Behind the rear brush of a sweeping deck, something must catch the litter that the brush throws back, let water run off, and come out by hand without tools. It lies in a steel channel 570 mm long and 36.4 mm wide, with a 3 mm bend along the front of its floor. From the channel's left end and floor, the opening to slide out is 59 mm high, and a handle end may stand out up to 50 mm. The 2.28 mm floor has three windows, at 23 to 185, 205 to 365 and 385 to 547 mm, each from 8 to 24 mm ahead of the rear wall. Vibration must not shake it out. It holds wet grit and small litter, about a litre at most; 300 a year.

Polypropylene suits wet grit and detergent, and takes a knock when the tray is emptied. Injection moulding forms the box, its drain slots and its catch in one piece.

The tray is 607 mm long, 33 mm wide and 54.7 mm high, with 2 mm walls. It holds about 0.9 litre. Its sides have 1° of draft; that also narrows the foot by about 1 mm a side, which clears the channel's bend.

Its left end stands out 39 mm as a grip. Under the tray near that end, a lug 2.2 mm deep drops into the first window, 1 mm from the window's edge, and stops the tray from creeping out. Lifting the end by 3 mm frees it, and the top then stands at 57.7 mm, under the 59 mm opening.

Eighteen slots, 2.4 mm wide, lie over the three windows, so water leaves and most litter stays.

CAD program (CadQuery, mm):

```python
"""Tray. Catches the litter that the rear brush throws. A lug under it drops into the channel's first window; a finger lifts its left end by 3 and pulls it out.
The channel's left end lies at x = -285, the inner face of its rear wall at y = 111.72 and the top of its floor at z = 37.28; y runs rearward."""

import cadquery as cq

T23 = 2.28
HOOD_Z = (35, 132)
HOOD_X = 285
TRAY_X, TRAY_Y, TRAY_Z, TRAY_WALL = (-324, HOOD_X - 2), (78, 111), (HOOD_Z[0] + T23, 92), 2
RAIL_WINDOWS = [(-262, -100), (-80, 80), (100, 262)]
TRAY_CATCH = 2.2


def steps(a, b, count):
    return [a + (b - a) * k / count for k in range(count + 1)]


TRAY_MID = sum(TRAY_Y) / 2


def tray_form(wall=0):
    (left, right), (front, rear), (low, high) = TRAY_X, TRAY_Y, TRAY_Z
    outline = cq.Sketch().rect(right - left - 2 * wall, rear - front - 2 * wall).vertices().fillet(5.5 - wall)
    top = cq.Plane(origin=((left + right) / 2, TRAY_MID, high), xDir=(1, 0, 0), normal=(0, 0, -1))
    return cq.Workplane(top).placeSketch(outline).extrude(high - low - wall, taper=1)


low, lug = TRAY_Z[0], RAIL_WINDOWS[0][0] + 1
slots = [x for a, b in RAIL_WINDOWS for x in steps(a + 20, b - 20, 5)]

catch = cq.Workplane(origin=(lug, TRAY_MID - 3, low - TRAY_CATCH)).box(3, 8, TRAY_CATCH, centered=False)
drains = (
    cq.Workplane(origin=(0, TRAY_MID + 1, low - 1))
    .pushPoints([(x, 0) for x in slots])
    .rect(2.4, 14)
    .extrude(TRAY_WALL + 1)
)
tray = tray_form().union(catch).cut(tray_form(TRAY_WALL)).cut(drains)

result = tray
```
